Raising and lowering a thickness probe over boiler tubes is this slide's work, through 40 mm. Take the guide carriage's face and the hinge axis below as datums. The carriage has four M3 threads, ±7.5 sideways, 30 and 40 above the hinge. The hinge lies 8 in front of the face: a 4 mm pin in two flanged bushes of 5.5 diameter, between fork lugs 26 apart. The hinged plate's top is 5 below the pin; it must stop there and again after swinging 25°. A lead-screw nut, 9 in diameter with two M3 screws on a 15 circle, seats from below 21 in front and 44 up. A 13 mm spring pushes up beside it, 38 in front, with at most 100 N. At the top of travel the slide must stop against a face 55 above its own hinge. Four motor screw heads, 4.5 in diameter, hang 2.5 below that face, ±11.5 sideways, 9.5 and 32.5 in front. It is rinsed after use. Yearly number: 40.

Carriage, nut, spring and hinge have to keep their places to each other, so I mill them into one piece of 6061-T6, 24 mm wide. A 7.5 mm upright bolts to the carriage, and its top, 55 above the hinge, is the upper stop. A lug as thick reaches forward over nut and spring; a pocket 2 mm deep keeps the spring in place. The lug's top lies 3.5 below the stop, and above it the upright is only 6.5 thick, so they clear the motor's screw heads by 1 and 0.75 mm.

The lug is weakest at the nut, where the holes leave 8.8 mm of its width. The spring acts 17 mm further out: 100 x 17 / (8.8 x 7.5² / 6) = 21 MPa, which is low.

The foot does two jobs. Its 5.5 bore takes the bushes, whose flanges fit between the fork's lugs. Its underside has a flat and a 25° slope, both 5 mm from the pin's axis, so the plate lies flat against one or the other at each end of its swing. No separate stops are needed.

CAD program (build123d, mm):

```python
"""Lift slide, drawn where it hangs in the machine, z up.

The carriage's face is y = -98, and +y is in front of it. The hinge axis runs along x at y = -90, z = 73.
"""

import math
from build123d import *

RAIL_Y = 160
CLAMP_T = 6
HANGER_T = 8
HANGER_Y = -RAIL_Y + CLAMP_T + HANGER_T
SLIDE_Y = (HANGER_Y + 13, -108)
MOTOR_SHELF = (158, 164)
LIFT = (-10, 30)
LIFT_Z = 108
LIFT_SCREW_Y = -77
LIFTER_W = 24
LIFTER_T = 7.5
LIFTER_Y, LIFTER_TOP, LIFTER_LUG = SLIDE_Y[1] + 10, MOTOR_SHELF[0] - LIFT[1], 117
NUT_PCD = 15
GUIDE_9 = dict(w=9, h=6.5, length=70, pitch=20, count=4, top=10, wide=20, long=28.9, holes=(10, 15), sink=3.5, gap=2, deep=3)  # miniature rail 9
SHOE_Z = 4
SHOE = (58, 54, 24)
POST_L = 40
PLATE_TOP = SHOE_Z + SHOE[2] + POST_L
TRIP = 25
TRIP_Y = -90
TRIP_R = 5
TRIP_BUSH = (5.5, 6, 9.5, 0.75)
TRIP_SPRING_Y = -60
TRIP_SPRING_D = 13
TRIP_POCKET = 2
TRIP_Z = PLATE_TOP + TRIP_R
CLEAR = {2: 2.4, 2.5: 2.9, 3: 3.4, 4: 4.5, 5: 5.5, 6: 6.6, 8: 9, 12: 13}
X, Y, Z = Vector(1, 0, 0), Vector(0, 1, 0), Vector(0, 0, 1)
DOWN = (Align.CENTER, Align.CENTER, Align.MAX)
BOTH = (-1, 1)


def spots(points, out):
    """Places on a face whose outward normal is out."""
    return [Plane(p, z_dir=out).location for p in points]


def four(x, y, z):
    return [(i * x, j * y, z) for i in BOTH for j in BOTH]


def sunk(places, depth):
    return [p * Pos(0, 0, -depth) for p in places]


def reverse(places):
    return [p * Rot(180, 0, 0) for p in places]


def within(frames, places):
    return [f * p for f in frames for p in places]


def drill(places, d, depth, above=0):
    with Locations(*sunk(places, -above)):
        Cylinder(d / 2, depth + above, align=DOWN, mode=Mode.SUBTRACT)


def outline(plane, *corners):
    """A face through corners (u, v) or (u, v, radius)."""
    with BuildSketch(plane) as face:
        Polygon(*[c[:2] for c in corners], align=None)
        for corner in corners:
            if len(corner) > 2:
                fillet(face.vertices().sort_by_distance((*corner[:2], 0))[0], corner[2])
    return face.sketch


NUT_SCREWS = spots([(s * NUT_PCD / 2, 0, 3) for s in BOTH], Z)
LIFT_CARRIAGE = Plane((0, SLIDE_Y[1], LIFT_Z), Z, Y).location
LIFT_NUT = Plane((0, LIFT_SCREW_Y, LIFTER_LUG), X, -Z).location
TRIP_BUSHES = [spots([(s * LIFTER_W / 2, TRIP_Y, TRIP_Z)], s * X)[0] for s in BOTH]


def carriage_holes(g):
    return spots(four(g["holes"][0] / 2, g["holes"][1] / 2, g["top"]), Z)


back, toe, reach, lug = LIFTER_Y + LIFTER_T, TRIP_Y + 8, TRIP_SPRING_Y + 9, LIFTER_LUG
heel = TRIP_Y + TRIP_R * math.tan(math.radians(TRIP / 2))  # the plate rests on the flat between the carriage's face and this edge, and stops on the slope in front of it
slope = PLATE_TOP + (toe - heel) * math.tan(math.radians(TRIP))
with BuildPart() as slide:
    extrude(outline(Plane.YZ, (LIFTER_Y, PLATE_TOP), (heel, PLATE_TOP, 2 * TRIP_R), (toe, slope), (toe, TRIP_Z + TRIP_R + 1), (back, TRIP_Z + TRIP_R + 1), (back, lug),
                    (reach, lug), (reach, lug + LIFTER_T), (back - 1, lug + LIFTER_T), (back - 1, LIFTER_TOP), (LIFTER_Y, LIFTER_TOP)), LIFTER_W / 2, both=True)
    drill(reverse(within([LIFT_CARRIAGE], carriage_holes(GUIDE_9))), CLEAR[3], LIFTER_T)
    drill([LIFT_NUT], 9.2, LIFTER_T)
    drill(sunk(within([LIFT_NUT], NUT_SCREWS), 3), 3, LIFTER_T)
    drill(spots([(0, TRIP_SPRING_Y, lug)], -Z), TRIP_SPRING_D + 0.5, TRIP_POCKET)
    drill(TRIP_BUSHES[:1], TRIP_BUSH[0], LIFTER_W)

result = slide.part
```
